- Vertical shaft that carries a motor's torque down through a swivelling turret to the wheels of a cleaning robot.
- Heights in mm from the shaft's lower end.
- Lower gear: 0 to 4, bore 1.98, pressed on from below.
- Lower bearing: a plain hole of 3.65 in the nylon turret, 4.3 to 7.3. Above it the turret's neck is 5.3 or more inside, up to 14.8.
- Upper gear: 14.9 to 22.8, bore 1.98, pressed on from above. It runs just over the neck.
- Upper bearing: a blind hole of 2.15 in acetal, 23.4 to 25.9.
- Both gears need a positive stop and must not slip.
- 242 rpm; 8 mN m running, 31 with slipping tyres, 71 at stall. Greased.
- 50,000 pieces a year.

Two gears pressed on from opposite ends call for a shaft that is thick in the middle. Cold heading makes that from 3.5 mm wire without chips: both ends are squeezed down to 2 mm. At this volume it beats turning. The steel is C10C, nickel plated.

The thick part runs from 4 to 14.9 mm, and its two shoulders are the gears' stops. It also gives the lower bearing a 3.5 mm journal with 0.15 mm of play. The upper end runs directly in its blind hole. The shaft is 25 mm long and ends 0.9 mm short of that hole's floor.

At stall the 2 mm ends see 71 x 16 / (π x 2³) = 45 MPa in torsion, which is low for steel. Straight knurls under the gears carry the torque, so the press can stay light; on smooth ends the gears could slip. The knurls run from 0.5 to 3.5 mm and from 15.9 to 21.8 mm, which leaves the upper bearing's end smooth. The model lists these places for the drawing to call out, and draws the surface itself plain, as is usual for knurls. Both ends are chamfered by 0.3 mm to lead the gears on.

The model, in FreeCAD:

```python
"""Drive shaft. The knurls under the gears are drawn plain; SHAFT_KNURLS gives their places."""

import FreeCAD as App
import Part
from FreeCAD import Vector

PINION_W = 4
SHAFT_D = 2
JOURNAL_D = 3.5
TURRET_WALL = 1.6
TURRET_TOP = 29
NECK_TOP = 37.9
OUTPUT_Z = NECK_TOP + 0.1
OUTPUT_HUB = 7.9  # length of the upper gear
SHAFT_L = 25
SHAFT_Z = TURRET_TOP - TURRET_WALL - 0.3 - PINION_W


def turned(*outline):
    """A body of revolution about z, from its corners (radius, z)."""
    points = [Vector(r, 0, z) for r, z in outline]
    profile = Part.Face(Part.makePolygon(points + points[:1]))
    return profile.revolve(Vector(0, 0, 0), Vector(0, 0, 1), 360)


def shaft_outline(d, length, middle_d, start, end):
    """A chamfered shaft with a thicker part from start to end, whose shoulders stop the gears."""
    r, middle = d / 2, middle_d / 2
    return [(0, 0), (r - 0.3, 0), (r, 0.3), (r, start), (middle - 0.1, start), (middle, start + 0.1), (middle, end - 0.1), (middle - 0.1, end), (r, end),
            (r, length - 0.3), (r - 0.3, length), (0, length)]


SHAFT_OUTLINE = shaft_outline(SHAFT_D, SHAFT_L, JOURNAL_D, PINION_W, OUTPUT_Z - SHAFT_Z)

# Straight knurls under the gears, from and to along the shaft, for the drawing to call out
SHAFT_KNURLS = [(0.5, PINION_W - 0.5), (OUTPUT_Z + 1 - SHAFT_Z, OUTPUT_Z + OUTPUT_HUB - 1 - SHAFT_Z)]

shaft = turned(*SHAFT_OUTLINE)

result = shaft
Part.show(result)
```
